In a toy robot's shoulder, this piece takes the swing of a push rod, 12° each way, and passes it to the arm through a slipping clutch. Heights run outward from the inner end of the arm's shaft. The shaft is 5.4 mm thick up to 5.8 mm, where it steps out, and a 7 mm flange closes its inner end. The rod's eye has a 4.8 mm bore, lies between 0.6 and 2.8 mm, and works at 12 mm radius. A rib of the torso lets the eye move inward by 0.5 mm at most. Rod and shaft are acetal. A nylon clutch ring presses inward with 10 N; its four ridges, at 90°, are 0.5 mm high with 30° flanks, span radii of 6.6 to 9 mm, and have their tips at 5.05 mm. It slips at up to 0.1 N m, in steps of 20° at most. A pull on the arm draws shaft and crank out by 1 mm, and the rod must stay on. Yearly need: 60,000.

Everything here slides under light load: 0.1 N m at 12 mm is only 8 N on the rod. Acetal runs well on the clutch ring's nylon and needs no grease there to start, and moulding forms the notches directly. On the rod and the shaft it meets acetal, a pair that squeaks and wears sooner, so the pin and the bore get a touch of silicone grease at assembly.

The plate is 2.5 mm thick, from 3 to 5.5 mm, which leaves 0.3 mm to the shaft's step. Four ridges need a notch count that divides by four. Twenty would give 18° steps; 24 gives 15°, and is about the limit, because the notches then just meet at their inner ends.

A hub of 8.6 mm runs down to the shaft's end and bears on the flange, with a 5.6 mm bore. The rod's pin is 4.6 mm thick and stands 1.7 mm past the rod, so it is still 0.2 mm past it when the arm is pulled out by 1 mm and the rod has moved 0.5 mm inward, against its rib. The pin is cored by a 2 mm hole to keep its wall even, and its tip is bevelled to lead the rod on.

The part in CadQuery (millimetres):

```python
"""Crank. The push rod rocks it, and its ring of notches takes the arm along. Its axis is z, its pin lies on +x. z counts outward from the middle of the robot; the inner end of the arm's shaft is at z = 11.3."""

from math import radians, tan
import cadquery as cq

CRANK_X, CRANK_R, DETENTS = (14.3, 16.8), 12, 24
CRANK_PIN_OVER = 1.7  # past the push rod, more than the arm's end float
DETENT_R, DETENT_H, DETENT_RAMP = (6.6, 9), 0.5, 30
ROD_X = (11.9, 14.1)
ROD_PIN_D = 4.6


def detent_ridges(z, count, clear=0.0):
    """Radial ridges, their tips pointing down at z."""
    height = DETENT_H + 0.05
    half = height / tan(radians(DETENT_RAMP))
    ridge = (
        cq.Workplane("YZ")
        .workplane(offset=DETENT_R[0] - clear)
        .polyline([(0, z), (half, z + height), (-half, z + height)])
        .close()
        .extrude(DETENT_R[1] - DETENT_R[0] + 2 * clear)
    )
    return [ridge.rotate((0, 0, 0), (0, 0, 1), k * 360 / count) for k in range(count)]


def rod_pin(x, over):
    """The pin for a push rod's eye, with a lead-in; it points to the middle of the robot."""
    r, root, tip = ROD_PIN_D / 2, CRANK_X[0], ROD_X[0] - over
    return (
        cq.Workplane("XZ", origin=(x, 0, 0))
        .polyline([(0, root), (r, root), (r, tip + 0.4), (r - 0.4, tip), (1, tip), (0.95, root - 0.3), (0, root - 0.3)])
        .close()
        .revolve(360, (0, 0), (0, 1))
    )


inner, outer = CRANK_X
plate = cq.Workplane("XY", origin=(0, 0, inner))
crank = (
    plate.circle(DETENT_R[1] + 0.6)
    .extrude(outer - inner)
    .union(plate.center(CRANK_R / 2, 0).slot2D(CRANK_R + 7.2, 7.2).extrude(outer - inner))
    .union(cq.Workplane("XY", origin=(0, 0, 11.3)).circle(8.6 / 2).extrude(inner - 11.3))
    .union(rod_pin(CRANK_R, CRANK_PIN_OVER))
    .cut(cq.Workplane("XY", origin=(0, 0, 11)).circle(5.6 / 2).extrude(7))
)
for ridge in detent_ridges(outer - DETENT_H, DETENTS, 0.2):
    crank = crank.cut(ridge)

result = crank
```
